A worm drive swings a pair of robot flippers. Distances along the worm are from the wheel's centre, negative towards the motor.

The bronze wheel is module 2, 30 teeth, 16 mm wide, made for a right-hand single-start worm of 20 mm pitch diameter at 40 mm centres. Two 7202 angular-contact bearings, 15 x 35 x 11, sit from -35 to -57, followed by an M15x1 lock nut 5 mm thick. The gearhead's 8 mm shaft reaches -60 and has a 3 mm cross hole at -68; its pilot, bored 16 mm to clear the worm, ends at -74. The worm enters through a 29 mm opening, and a wall stands at +12.8.

At the 55 N m limit on the wheel, thrust is 1,833 N either way. Input is 4.8 N m at 127 rpm, in grease. Make 40 a year. There is no bearing at the free end.

With no bearing beyond the wheel, bending decides the shaft. At the bearing shoulder, 35 mm from the mesh, the 667 N radial force, the thrust's 10 mm offset and the 480 N side force add up to about 45 N m. On a 15 mm journal that is 136 MPa, so I choose 42CrMo4.

The journal end is turned first and then held while the thread is cut. The thread is 24 mm outside and 26 mm long, and hardened by induction. Its ends are chamfered to the root, so no thin edge is left. Behind it a 15 mm neck lets the tool run out.

A 20 mm shoulder takes thrust one way and the lock nut the other. The gearhead shaft enters an 8 mm bore, 16 mm deep, and a 3 mm cross hole takes a spring pin. The pin carries only torque, 4.8 / 0.008 = 600 N at each wall.

CAD program (build123d, mm):

```python
"""Worm. z runs towards the motor from the free end, which lies at +12 from the wheel's centre."""

import math
from build123d import *

LEAD_IN = 0.5  # chamfer into a fit
BACKLASH = 0.1
WORM_MODULE = 2  # with a throated wheel, 45 N m gives 380 MPa on the flanks, against 520 for its bronze (DIN 3996)
WORM_D = 20  # pitch diameter
WORM_LEAD = math.pi * WORM_MODULE
WORM_THREAD_L = 26
WORM_JOURNAL = 15
WORM_OUT = [(WORM_D + 2 * WORM_MODULE, WORM_THREAD_L), (15, 9.5), (20, 11.5), (WORM_JOURNAL, 20), (13.4, 2), (WORM_JOURNAL, 6), (13.4, 11)]
WORM_L = sum(length for _, length in WORM_OUT)
WORM_BORE = 8
WORM_BORE_L = 16
WORM_PIN = 3  # ISO 8752, through the gearhead's shaft
WORM_PIN_AT = 80  # from the free end
DOWN = (Align.CENTER, Align.CENTER, Align.MAX)


def flank(steps, inside=False, edge=LEAD_IN):
    """(radius, z) points along a row of (diameter, length) steps, with a lead-in on each corner that stands out; grooves stay sharp."""
    way, points, z = (-1 if inside else 1), [], 0
    for k, (d, length) in enumerate(steps):
        breaks = []
        for n in (k - 1, k + 1):
            rise = way * (d - steps[n][0]) / 2 if 0 <= n < len(steps) else math.inf
            groove = 0 < n < len(steps) - 1 and steps[n][0] < min(steps[n - 1][0], steps[n + 1][0]) and not inside
            breaks.append(0 if rise <= 0 or groove else min(edge, rise / 2, length / 3))
        a, b = breaks
        points += [(d / 2 - way * a, z), (d / 2, z + a)][not a:] + [(d / 2, z + length - b), (d / 2 - way * b, z + length)][:2 if b else 1]
        z += length
    return points


def section(points):
    with BuildSketch(Plane.XZ) as sketch:
        with BuildLine():
            Polyline(*points, close=True)
        make_face()
    return Plane.XZ * sketch.sketch_local


def facing(way, *points):
    """Places whose z axis points out of a face."""
    return [Location(Plane(origin=p, z_dir=way)) for p in points]


def hole(d, depth):
    Cylinder(d / 2, depth, align=DOWN, mode=Mode.SUBTRACT)


def drilled_hole(d, depth):
    hole(d, depth)
    with Locations((0, 0, -depth)):
        Cone(0, d / 2, 0.3 * d, align=DOWN, mode=Mode.SUBTRACT)


WORM_FLANK = math.tan(math.radians(20))
WORM_ROOT = WORM_D / 2 - 1.2 * WORM_MODULE
WORM_TOOL_TIP = WORM_LEAD / 2 + BACKLASH - 2 * (WORM_D / 2 - WORM_ROOT) * WORM_FLANK
WORM_CHAMFER = (WORM_OUT[0][0] - WORM_OUT[1][0]) / 2  # to the root, so that the thread ends blunt
WORM_CREST = [(WORM_OUT[1][0] / 2, 0), (WORM_OUT[0][0] / 2, WORM_CHAMFER), (WORM_OUT[0][0] / 2, WORM_THREAD_L - WORM_CHAMFER)]

top = WORM_OUT[0][0] / 2 + 0.2
wide = WORM_TOOL_TIP / 2 + (top - WORM_ROOT) * WORM_FLANK
with BuildPart() as turn:
    sweep(section([(WORM_ROOT, -WORM_TOOL_TIP / 2), (top, -wide), (top, wide), (WORM_ROOT, WORM_TOOL_TIP / 2)]), Edge.make_helix(WORM_LEAD, WORM_LEAD, WORM_D / 2), is_frenet=True)
with BuildPart() as worm:
    revolve(section([(0, 0), *WORM_CREST, *flank(WORM_OUT)[3:], (0, WORM_L)]), Axis.Z)
    for k in range(-1, math.ceil(WORM_THREAD_L / WORM_LEAD) + 1):
        add(Pos(0, 0, k * WORM_LEAD) * turn.part & Solid.make_cylinder(2 * top, WORM_THREAD_L + 4 + WORM_LEAD, Plane.XY.offset(-WORM_LEAD - 1)), mode=Mode.SUBTRACT)
    with Locations((0, 0, WORM_L)):
        drilled_hole(WORM_BORE + 0.03, WORM_BORE_L)
    with Locations(*facing((1, 0, 0), (WORM_JOURNAL / 2, 0, WORM_PIN_AT))):
        hole(WORM_PIN, WORM_JOURNAL)

result = worm.part
```
